- Body of a small servo motor: holds the stator, joins two end pieces and sheds about 55 W to still air.
- Datum: motor axis, rear face z = 0. The end pieces, 64 mm square, bear at z = 0 and z = 143.
- Their spigots need H7 bores: 56 mm at the rear, 6 long; 55 mm in front, 7 long. Both carry O-rings.
- Stator: steel, 56.04 to 56.12 mm across, enters from the rear and lies from z = 50 to 110. It must hold 4 N m with the housing at 100 °C.
- Four M4 tie screws run the full length at x ±15.5, y ±28.
- Four M5 flange bolts at x and y ±26.5, ahead of the front face, are fitted from behind; they need 25 mm of free length there.
- A 70 x 30 mm label goes on top.
- Room: 70 mm square. Water jets.
- 2,000 a year.

The section is constant apart from the bores and the bolt room, so the housing is an extruded 6063-T6 profile, sawn, bored and milled. The die also forms the 4.5 mm tie-screw holes, with 1.55 mm of metal left at the bore's grooves. Side grooves 2 to 4.5 mm deep add about a quarter to the perimeter that sheds heat.

The stator stops on the step from 56 to 55 mm at z = 110, behind a 1 mm undercut. Its shrink fit can be as little as 0.01 mm, and 80 K of warming costs 56 x 11e-6 x 80 = 0.05 mm. Two grooves, 6 mm wide and 0.2 deep, therefore hold epoxy: 2,100 mm² at 2 MPa and 28 mm radius carry over 100 N m.

The bolt reliefs are 28 mm long. Their 7 mm root radius is centred on the bolts, which clears an 8.5 mm head and leaves 3 mm of wall to the front bore.

The model, in FreeCAD:

```python
"""Housing. z = 0 is its rear face, but BOND_ATS, STACK_AT and STOP_AT count from BLOCK_L (42 mm) behind that face."""

import FreeCAD as App
import Part
from FreeCAD import Vector


def four(x, y):
    return [(x, y), (-x, y), (-x, -y), (x, -y)]


BODY = 64
LEAD_IN = 0.5
CLEAR = {3: 3.4, 4: 4.5}
BLOCK_L = 42
HOUSING_L = 143
STEP = 7
RIBS = [(6, 10, 2), (13, 17.5, 4), (19.5, 23, 4.5)]  # side grooves: from, to, depth
FIN_R, RIB_R = 0.9, 0.4
RELIEF_L, RELIEF_R = 28, 7
HOUSING_BORE, FRONT_BORE = 56, 55  # H7; the stator stops on the step
UNDERCUT_D, UNDERCUT_L = 56.4, 1
BOND_ATS, BOND_L = (104, 134), 6  # two grooves, as deep as the undercut, keep the epoxy that bonds the stator
TIES = four(15.5, 28)
RELIEF_FROM = RIBS[-1][0]
SHEET, SHEETS, STACK_AT = 0.5, 120, 92
STACK_L = SHEET * SHEETS
STOP_AT = STACK_AT + STACK_L


def half_section(*corners):
    """What is revolved about z, from (diameter, z) corners."""
    points = [Vector(d / 2, 0, z) for d, z in corners]
    return Part.Face(Part.makePolygon(points + points[:1]))


def housing_section():
    """The extruded profile: flat top and bottom, stepped corners, ribbed sides."""
    side = BODY / 2
    quarter = []
    for low, high, depth in RIBS:
        quarter += [(side, low), (side - depth, low), (side - depth, high), (side, high)]
    quarter += [(side, side - STEP), (side - STEP, side - STEP), (side - STEP, side)]
    corners = (quarter + [(-x, y) for x, y in reversed(quarter)]
               + [(-x, -y) for x, y in quarter] + [(x, -y) for x, y in reversed(quarter)])
    points = [Vector(x, y, 0) for x, y in corners]

    # every corner is square, so its arc starts and ends one radius away from it
    arcs = []
    for i, p in enumerate(points):
        rib = abs(p.x) > BODY / 2 - RIB_R and abs(p.y) < RIBS[1][1] - RIB_R
        r = RIB_R if rib else FIN_R
        start = p + (points[i - 1] - p).normalize() * r
        end = p + (points[(i + 1) % len(points)] - p).normalize() * r
        center = start + end - p
        arcs.append((start, center + (p - center).normalize() * r, end))

    edges = []
    for i, (start, middle, end) in enumerate(arcs):
        edges.append(Part.Arc(start, middle, end).toShape())
        edges.append(Part.LineSegment(end, arcs[(i + 1) % len(arcs)][0]).toShape())
    return Part.Face(Part.Wire(edges))


def reliefs():
    """Room for the heads of the four flange bolts."""
    size = BODY / 2
    boxes = []
    for x, y in four(RELIEF_FROM + size / 2, RELIEF_FROM + size / 2):
        box = Part.makeBox(size, size, RELIEF_L, Vector(x - size / 2, y - size / 2, HOUSING_L - RELIEF_L))
        boxes.append(box.makeFillet(RELIEF_R, [e for e in box.Edges if e.BoundBox.ZLength > RELIEF_L / 2]))
    return boxes


def bore_corners():
    """(diameter, z) through the housing from the rear: stator seat with its bond grooves, undercut, shoulder, seat of the front spigot."""
    stop, ramp = STOP_AT - BLOCK_L, UNDERCUT_L / 2
    grooves = [(d, at - BLOCK_L + z) for at in BOND_ATS
               for d, z in ((HOUSING_BORE, -ramp), (UNDERCUT_D, 0), (UNDERCUT_D, BOND_L), (HOUSING_BORE, BOND_L + ramp))]
    return [(HOUSING_BORE + 2 * LEAD_IN, 0), (HOUSING_BORE, LEAD_IN), *grooves, (HOUSING_BORE, stop - UNDERCUT_L), (UNDERCUT_D, stop - ramp),
            (UNDERCUT_D, stop), (FRONT_BORE, stop), (FRONT_BORE, HOUSING_L - LEAD_IN), (FRONT_BORE + 2 * LEAD_IN, HOUSING_L)]


housing = housing_section().extrude(Vector(0, 0, HOUSING_L))
for x, y in TIES:
    housing = housing.cut(Part.makeCylinder(CLEAR[4] / 2, HOUSING_L, Vector(x, y, 0)))
bore = half_section((0, 0), *bore_corners(), (0, HOUSING_L)).revolve(Vector(0, 0, 0), Vector(0, 0, 1), 360)
housing = housing.cut(bore)
for relief in reliefs():
    housing = housing.cut(relief)

result = housing.removeSplitter()
Part.show(result)
```
